Design the moving rod of a water-jet-proof electric actuator. It carries the thrust from an inner piston to the rod end outside.

- It slides in a 20 mm bronze bush that closes to about 19.965 mm when fitted, and through a rubber scraper for a 20 mm rod.
- Front: the rod end has an M18 x 1 male thread 7 mm long, and a shoulder 19.8 mm across, its edge broken 0.2 mm.
- Rear: the piston has an M18 x 1 male thread 10 mm long, and a 30 mm shoulder. The two shoulders are 232 mm apart.
- Inside, the free end of a drive screw turns on a plastic ring 16.7 mm across, which needs about 0.3 mm of play. The ring passes along nearly the whole length between the threads.
- Load: 540 N in push and pull. Both joints are tightened to 20 N m.
- Abrasive dust and hose water reach the outside.
- Yearly need: 3,000.

The bush sets the outside and the screw's ring sets the inside, so the rod is a thin tube. Cold-drawn 304 stainless tube comes with a 17 mm bore, which is also the tap-drill size for an M18 x 1 thread. Only the ends need turning. The outside is then ground to 19.9 mm and hard-chromed, because dust would score bare stainless.

The threads are 12 mm deep at each end, so both mating spigots seat on their shoulders before they run out of thread.

There the wall is only (19.9 − 18) / 2 = 0.95 mm, with an area of 57 mm². The 540 N load adds 10 MPa. Tightening matters more: 20 N m gives about 20 / (0.2 × 0.018) = 5.6 kN, or 98 MPa. The end faces are narrower still: between the broken edges, the front one bears only from 18.4 to 19.4 mm, on 30 mm². There the tightening gives 187 MPa and the load up to 18 MPa more, about 205 MPa in all, at which annealed 304 may yield. The tube is therefore ordered with a yield strength of at least 310 MPa. The end edges are broken only 0.2 mm, to keep the narrow seating faces.

The model, in CadQuery:

```python
"""Rod."""

import cadquery as cq

STROKE = 200
OVERTRAVEL = 2
ROD_COVER_X = 4
ROD_D, ROD_BORE, ROD_THREAD = 20, 17, 18  # cold-drawn tube of 310 MPa yield or more
ROD_PLAY = 0.1  # the chrome takes 0.02 of it, and the bush closes by 0.035 when it is pressed in
ROD_COVER_L = 22
SOCKET_OUT, SOCKET_L = 14.5, 12.5
ROD_TAP_L = 12
BUMPER_T = 2
ROD_X = SOCKET_L - SOCKET_OUT
PISTON_X = ROD_COVER_X + ROD_COVER_L + BUMPER_T + STROKE + OVERTRAVEL
ROD_L = PISTON_X - ROD_X

result = (
    cq.Workplane("XY")
    .circle((ROD_D - ROD_PLAY) / 2)
    .circle(ROD_BORE / 2)
    .extrude(ROD_L)
    .faces("<Z").workplane().hole(ROD_THREAD, ROD_TAP_L)
    .faces(">Z").workplane().hole(ROD_THREAD, ROD_TAP_L)
    .faces("<Z or >Z").edges().chamfer(0.2)
)
```
